Design the white rear half of a penguin robot's body. Crews take it off backwards to reach the battery. Datum: floor under the wheel axle's middle, X forward, Z up, mm.

- Front half, edge at X 20.3, the joint's middle at X 20: half width 186 at Z 60, 208 at Z 150 to 210, 183 at Z 340, 147 at Z 490, 134 at Z 600.
- Collar above: underside through X 30, Z 585, sloping 36° down to the front.
- Arm bosses: 74 across, on X 38, Z 490. The skin floats 2 every way around them.
- Backpack: needs a 100 × 100 opening at X −190, Z 408, facing back and 23° up.
- M3 threads behind the skin at (−86, 0, 648) and (4, ±198, 92).
- Equipment inside reaches X −178.

A rib glued inside the lower edge takes the bumps. The shell is wiped daily. We need 50 a year, and have money for a simple tool but not for an injection mould.

A bowl about 600 mm tall, 50 times a year, suits vacuum forming: one simple tool, and white ABS sheet that needs no paint. The finished wall is 3 mm.

The shell is widest at its front edge, and its sides lean in from there by at least 1.5°, so it leaves the tool. It swells to 262 mm behind the axle, clear of the equipment.

The router trims it to X 19.7, which leaves 0.3 mm to the joint's middle, to Z 60 below and to 0.3 mm under the collar. It also cuts this half's share of two 81 mm arm holes. They leave 3.5 mm round the bosses, more than the 2 mm of float.

The backpack's opening has 10 mm corner radii, since a sharp corner would start a crack. Three countersunk holes take M3 screws, one at the nape and one low on each flank. They hold the shell at three corners and can be reached while the robot stands.

The part in CadQuery (millimetres):

```python
"""Rear shell."""

import math
import cadquery as cq

SEAM_X, SEAM_GAP = 20, 0.6  # the halves part on an upright plane
SHELL_WALL = 3
RIM_Z = 60
TRUNK = [  # z, back, front, half width, fullness of the front and of the back
    (-20, -180, 170, 164, 2.3, 2.15),
    (44, -198, 186, 178, 2.3, 2.15),
    (RIM_Z, -212, 193, 186, 2.3, 2.15),
    (100, -240, 205, 201, 2.3, 2.15),
    (150, -258, 207, 208, 2.3, 2.15),
    (210, -262, 202, 208, 2.3, 2.15),
    (270, -249, 191, 200, 2.3, 2.15),
    (340, -220, 177, 183, 2.3, 2.15),
    (410, -189, 162, 165, 2.3, 2.15),
    (490, -157, 145, 147, 2.3, 2.1),
    (545, -135, 124, 142, 2.3, 2.05),
    (600, -106, 106, 134, 2.3, 2),
    (670, -77, 88, 117, 2.3, 2),
    (730, -70, 82, 110, 2.3, 2),
]
TRUNK_END = 45  # the skin closes beyond both trim lines, as the forming tools do
PACK_X, PACK_Z, PACK_TILT = -190, 408, 23
PACK_WINDOW = (100, 100, 10)
NAPE_X, NAPE_Z, NAPE_TILT = -86, 648, 23  # the rear shell's upper screw
FLANK_AT, FLANK_LOOK = (4, 198, 92), (-0.06, 0.96, -0.28)  # its two lower screws
COLLAR_X, COLLAR_Z, COLLAR_TILT = 41, 600, 36
COLLAR_H = 18
COLLAR_GAP = 0.3
SERVO_W = 28.5
TOP_Z = 476
SHOULDER_X, SHOULDER_Z = 38, TOP_Z + SERVO_W / 2
SHOULDER_HOLE = 81


def tilted(x, z, angle):
    """A plane on the robot's middle, turned about Y."""
    return cq.Plane(cq.Location((x, 0, z), (0, 1, 0), angle))


def flank(side):
    """The place of a lower screw, on the robot's left (1) or right (-1)."""
    (x, y, z), (a, b, c) = FLANK_AT, FLANK_LOOK
    return cq.Plane((x, side * y, z), (side * b, -a, 0), (a, side * b, c))


STANDING = cq.Plane((0, 0, 0), (0, 0, 1), (1, 0, 0))
COLLAR = tilted(COLLAR_X, COLLAR_Z, COLLAR_TILT)
PACK = tilted(PACK_X, PACK_Z, PACK_TILT - 90)
NAPE = tilted(NAPE_X, NAPE_Z, NAPE_TILT - 90)
FLANKS = [flank(-1), flank(1)]


def countersunk(depth):
    """A hole for an ISO 10642 M3 screw, with room for the head above it."""
    r, head = 3.4 / 2, 3.36
    return (
        cq.Workplane("XZ")
        .polyline([(0, 1), (head, 1), (head, 0), (r, r - head), (r, -depth), (0, -depth)])
        .close()
        .revolve(360, (0, 0, 0), (0, 1, 0))
        .val()
    )


def section(x, y0, y1, z0, z1, n, mid, slope):
    """The outline across X at x, below mid: y0 to y1 wide at height mid, down to z0. n: 2 an ellipse, 3 full, 6 nearly square. It leans in from mid by slope, the draft."""
    y, half, high = (y0 + y1) / 2, (y1 - y0) / 2, z0 - mid
    lean = min(slope * abs(high), 0.6 * half)
    fine = []
    for k in range(401):
        t = k * math.pi / 400
        rise = abs(math.sin(t)) ** (2 / n) if 0 < k < 400 else 0
        across = math.copysign(abs(math.cos(t)) ** (2 / n), math.cos(t))
        fine.append(cq.Vector(x, y + (half - lean * rise) * across, mid + high * rise))
    run = [0]
    for a, b in zip(fine, fine[1:]):
        run.append(run[-1] + (b - a).Length)
    points = [fine[0]]
    for k in range(1, 12):
        s = run[-1] * k / 12
        i = sum(r <= s for r in run) - 1
        points.append(fine[i] + (fine[i + 1] - fine[i]) * ((s - run[i]) / (run[i + 1] - run[i])))
    points.append(fine[-1])
    ways = [cq.Vector(0, -lean, way * high).normalized() * (run[-1] / 12) for way in (1, -1)]
    curve = cq.Edge.makeSpline(points, tangents=ways, parameters=list(range(13)), scale=False)
    seam = cq.Edge.makeLine(cq.Vector(x, y0, mid), cq.Vector(x, y1, mid))
    return cq.Wire.assembleEdges([curve, seam])


def rounded(s, depth):
    """Rows that close the end s over depth with a dome."""
    x, y0, y1, z0, z1, n, mid = s
    y, out = (y0 + y1) / 2, []
    for f in (0.12, 0.2, 0.3, 0.4, 0.5, 0.6, 0.7, 0.8, 0.87, 0.93, 0.97, 0.99, 1):
        out.append((x + depth * (1 - math.sqrt(1 - f * f)), y + (y0 - y) * f, y + (y1 - y) * f, mid + (z0 - mid) * f, mid + (z1 - mid) * f, n, mid))
    return out


def even(rows):
    """Rows at even steps, on curves that pass through the given ones and never overshoot them: a loft through uneven sections bulges."""
    steps = [math.hypot(b[0] - a[0], max(abs(v - u) for u, v in zip(a[1:5], b[1:5]))) for a, b in zip(rows, rows[1:])]
    rates = [[(v - u) / h for u, v in zip(a, b)] for a, b, h in zip(rows, rows[1:], steps)]
    slopes = [rates[0], *([2 * p * q / (p + q) if p * q > 0 else 0 for p, q in zip(a, b)] for a, b in zip(rates, rates[1:])), rates[-1]]
    out, count = [], min(max(round(sum(steps) / 15), 20), 40)
    for i in range(count):
        s, k = i * sum(steps) / (count - 1), 0
        while k < len(steps) - 1 and s > steps[k]:
            s, k = s - steps[k], k + 1
        t, h = s / steps[k], steps[k]
        out.append(tuple((1 + 2 * t) * (1 - t) ** 2 * a + t * (1 - t) ** 2 * h * p + t * t * (3 - 2 * t) * b + t * t * (t - 1) * h * q for a, b, p, q in zip(rows[k], rows[k + 1], slopes[k], slopes[k + 1])))
    return out


def laid(rows, wall):
    def slope(k, i):
        a, b = rows[max(k - 1, 0)], rows[min(k + 1, len(rows) - 1)]
        return (b[i] - a[i]) / (b[0] - a[0])

    inner = [(r[0], *(r[i] + wall * math.hypot(1, slope(k, i)) * (1 if i % 2 else -1) for i in range(1, 5)), *r[5:]) for k, r in enumerate(rows)]
    first, last = inner[0], inner[-1]
    depth = TRUNK_END - wall
    start = rounded((first[0] + wall, *first[1:]), depth)
    end = rounded((last[0] - wall, *last[1:]), -depth)
    return even(start + inner[1:-1] + end[::-1])


TRUNK_ROWS = [(z, -w, w, back, front, nb, SEAM_X) for z, back, front, w, nf, nb in TRUNK]


def trunk(wall=0.0, draft=1.5):
    """The rear half of the body, a smooth solid through TRUNK_ROWS (x, y0, y1, z0, z1, n, mid).
    With wall: the room inside, which reaches 1 past mid."""
    rows = [(*r[:6], r[6] + (1 if wall else 0)) for r in laid(TRUNK_ROWS, wall)]
    near = [(rows[max(k - 1, 0)], rows[min(k + 1, len(rows) - 1)]) for k in range(len(rows))]
    steep = [min(math.hypot(1, max(abs(b[1] - a[1]), abs(b[2] - a[2])) / (b[0] - a[0])), 4) for a, b in near]
    wires = [section(*r, math.tan(math.radians(draft)) * s).moved(STANDING.location) for r, s in zip(rows, steep)]
    return cq.Workplane(obj=cq.Solid.makeLoft(wires))


def shell():
    """The rear half of the body, trimmed at the rim, the seam and the collar, with its share of the shoulder holes."""
    keep = (
        cq.Workplane("XY")
        .box(400, 600, 800, centered=(False, True, False))
        .translate((SEAM_X - SEAM_GAP / 2 - 400, 0, RIM_Z))
    )
    collar = cq.Workplane(COLLAR).workplane(offset=-COLLAR_H - COLLAR_GAP).rect(800, 800).extrude(400)
    shoulder = (
        cq.Workplane("XZ", origin=(SHOULDER_X, 0, SHOULDER_Z))
        .circle(SHOULDER_HOLE / 2)
        .extrude(200, both=True)
    )
    return trunk().cut(trunk(SHELL_WALL)).intersect(keep).cut(collar).cut(shoulder)


window = (
    cq.Workplane(PACK)
    .workplane(offset=5)
    .placeSketch(cq.Sketch().rect(*PACK_WINDOW[:2]).vertices().fillet(PACK_WINDOW[2]))
    .extrude(-25)
)
rear = shell().cut(window)

screw = countersunk(2 * SHELL_WALL)
for place in (NAPE, *FLANKS):
    rear = rear.cut(cq.Workplane(obj=screw.moved(place.location)))

result = rear
```
